- Needed: 40,000 a year of a small spacer that holds spring leaves off a coupling's aluminium hub.
- The leaves lie at height 0 and the hub face at 0.95 mm. An M3 screw on the same axis squeezes the spacer between them with 2,500 N.
- A 3.95 mm sleeve comes through from the leaf side and stops at 0.85 mm. There its end is flared outward to 4.4 mm diameter, and the spacer must hold it without letting it reach the hub.
- The leaf's corner is rounded at 3.2 mm radius about this axis; stay inside it.
- The joint passes 160 N sideways by friction alone, in both directions.
- The leaves flex at the spacer's rim once a turn.
- Assemblers pick it from a tray and drop it on by hand.

Since it is dropped on by hand, both faces are alike and it can't go on the wrong way up. Each has a 45° countersink from the 4 mm bore out to 4.6 mm. At 0.1 mm below the face that cone measures 4.4 mm, just where the sleeve's lip ends.

The outside is 6 mm, inside the leaf's corner and a stock bar size, so the drawn surface is left as the rim. Edges broken by 0.1 mm ease the bend of the leaves.

A flat ring from 4.6 to 5.8 mm remains: 9.8 mm², carrying 2,500 / 9.8 = 255 MPa. Cold-drawn 304 yields at 400 MPa. Friction at 0.12 holds 300 N against the 160 N.

Turning suits it: both faces and all four chamfers are cut in one chucking, which keeps the faces parallel at 0.95 mm.

The model, in build123d:

```python
"""Collar."""

from build123d import *

GAP = 2.5
LEAVES = 3  # about 60 N/mm along the axis
LEAF_T = 0.2
COLLAR_D = 6
COLLAR_BORE = 4
COLLAR_SINK = 0.3  # takes the bush's lip
PACK_EDGE = 0.1
PACK_T = LEAVES * LEAF_T
BUSH_HEAD_T = COLLAR_T = (GAP - PACK_T) / 2
ON_BASE = (Align.CENTER, Align.CENTER, Align.MIN)
FROM_BELOW = Rot(180, 0, 0)

with BuildPart() as collar:
    Cylinder(COLLAR_D / 2, COLLAR_T, align=ON_BASE)
    # Both faces are alike, so it fits either way up: a broken edge for the leaves, a countersink for the lip
    chamfer(collar.edges().filter_by(GeomType.CIRCLE), PACK_EDGE)
    with Locations(FROM_BELOW, (0, 0, COLLAR_T)):
        CounterSinkHole(COLLAR_BORE / 2, COLLAR_BORE / 2 + COLLAR_SINK, counter_sink_angle=90)

result = collar.part
```
